- Carries a track's front wheel on a flat side wall, and moves to tension or release the belt.
- Datum: the wheel's axis in its normal place, on the wall's face; x points forward.
- The wheel's axle has a 15.03 mm spigot, to be pressed in.
- Two posts, 10 mm in diameter and 20 mm long, stand on the wall 21 mm above and below the datum, with 18 mm washers on their ends.
- Travel: 4 mm forward, 16 mm back.
- An M6 screw along x, 10 mm out from the wall, draws the part forward. Its tip stays at x 19.
- Room: x -79 to 41; the glass lies 47 mm below.
- Loads: 400 N rearward from the belt and up to 220 N upward, both 64 mm out from the wall.
- Wet, outdoors; 400 needed a year.

The belt pulls 54 mm farther out than the screw, so the slide must resist 400 x 0.054 = 21.6 N m of tilting as well as slide. I mill it from 6061 as a block 74 x 60 mm. Its rear edge lies 40 mm behind the axle. At the forward end of travel that edge is 36 mm behind the posts, so their two washers share 600 N.

The block is 19.9 mm thick. The washers clamp the 20 mm posts, and the slide stays free by 0.1 mm. Two slots, 10.2 mm wide and 20 mm between end centres, give the whole travel and guide it.

The M6 hole enters from the front end, 10 mm from the wall face. With the slide fully forward, 19 mm of screw is inside, so the thread is 20 mm deep. The drilled hole stops about 2 mm short of the axle's bore. That bore is 15 mm, chamfered for the press fit, and the outline's corners have a 5 mm radius.

The model, in build123d:

```python
"""Idler slide."""

import math
from build123d import *

RIGHT, LEFT = SIDES = (-1, 1)
X, Y, Z = Vector(1, 0, 0), Vector(0, 1, 0), Vector(0, 0, 1)
sin, cos, tan = (lambda a: math.sin(math.radians(a))), (lambda a: math.cos(math.radians(a))), (lambda a: math.tan(math.radians(a)))
PITCH = {3: 0.5, 4: 0.7, 5: 0.8, 6: 1, 10: 1.5}  # ISO metric coarse
LEAD = 0.5  # lead-in chamfer
SHAFT_D = 15
SLIDE_X, SLIDE_H, SLIDE_SLOT, SLIDE_SPACER = (-40, 34), 60, 21, (6.2, 10, 20)  # the idler's slide and the spacers that guide it
SLIDE_T, SLIDE_SLOT_W = SLIDE_SPACER[2] - 0.1, SLIDE_SPACER[1] + 0.2  # its screws clamp the spacers, once and before the wheel is on; the slide stays free under their washers
SLIDE_TRAVEL = (4, 16)  # forward to tension the track, back to lift it over the flanges
TENSION_LUG = (10, 20, 16)
TENSION_THREAD = 20


def at(x, y, z, up=Z, along=None):
    """A place whose z points along up."""
    return Plane((x, y, z), x_dir=along or (Y if abs(up.X) > 0.9 else X), z_dir=up).location


def step(point, length, angle):
    return point[0] + length * cos(angle), point[1] + length * sin(angle)


def half_section(points):
    """The half section of a turned piece, from (radius, z) points; a third number chamfers that corner."""
    with BuildSketch(Plane.XZ) as section:
        Polygon(*chamfered(points), align=None)
    return section.sketch


def chamfered(points):
    result = []
    for before, (r, z, *size), after in zip(points[-1:] + points[:-1], points, points[1:] + points[:1]):
        for other in (before, after) if size else ():
            length = math.dist((r, z), other[:2])
            result.append((r + (other[0] - r) * size[0] / length, z + (other[1] - z) * size[0] / length))
        result += [] if size else [(r, z)]
    return result


def round_outline(circles):
    """The outline that wraps circles (x, y, radius), given anticlockwise; a radius of 0 is a corner."""
    touch = []
    for (x0, y0, r0), (x1, y1, r1) in zip(circles, circles[1:] + circles[:1]):
        angle = math.degrees(math.atan2(y1 - y0, x1 - x0) - math.acos((r0 - r1) / math.hypot(x1 - x0, y1 - y0)))
        touch.append((angle, step((x0, y0), r0, angle), step((x1, y1), r1, angle)))
    with BuildSketch() as outline:
        with BuildLine():
            for (x, y, radius), before, after in zip(circles, touch[-1:] + touch[:-1], touch):
                if radius:
                    CenterArc((x, y), radius, before[0], (after[0] - before[0]) % 360)
                Line(after[1], after[2])
        make_face()
    return outline.sketch


def drill_depth(d, depth, pitch=None):
    """How deep the core hole under a blind thread goes."""
    return depth + math.ceil(3 * (pitch or PITCH[d]))


def tapped_hole(d, depth):
    """A blind tapped hole down from z = 0, with its core hole and the drill's point."""
    core, bottom = (d - PITCH[d]) / 2, drill_depth(d, depth)
    with BuildPart() as hole:
        revolve(half_section([(0, 0), (d / 2, 0), (d / 2, -depth), (core, -depth), (core, -bottom), (0, -bottom - core / tan(59))]), Axis.Z)
    return hole.part


SLIDE_OUTLINE = [(x - 5 * sx, sy * (SLIDE_H / 2 - 5), 5) for x, sx, sy in ((SLIDE_X[1], 1, 1), (SLIDE_X[0], -1, 1), (SLIDE_X[0], -1, -1), (SLIDE_X[1], 1, -1))]
TENSION_OUT = TENSION_LUG[1] / 2
TENSION_HOLE = at(SLIDE_X[1], 0, TENSION_OUT, X)
SLIDE_SLOTS = [((SLIDE_TRAVEL[1] - SLIDE_TRAVEL[0]) / 2, s * SLIDE_SLOT) for s in SIDES]

with BuildPart() as slide:
    extrude(round_outline(SLIDE_OUTLINE), SLIDE_T)
    Hole(SHAFT_D / 2)
    chamfer([e for e in slide.edges().filter_by(GeomType.CIRCLE) if e.is_closed], LEAD)
    with BuildSketch():
        with Locations(*SLIDE_SLOTS):
            SlotCenterToCenter(sum(SLIDE_TRAVEL), SLIDE_SLOT_W)
    extrude(amount=SLIDE_T, mode=Mode.SUBTRACT)
    with Locations(TENSION_HOLE):
        add(tapped_hole(6, TENSION_THREAD), mode=Mode.SUBTRACT)

result = slide.part
```
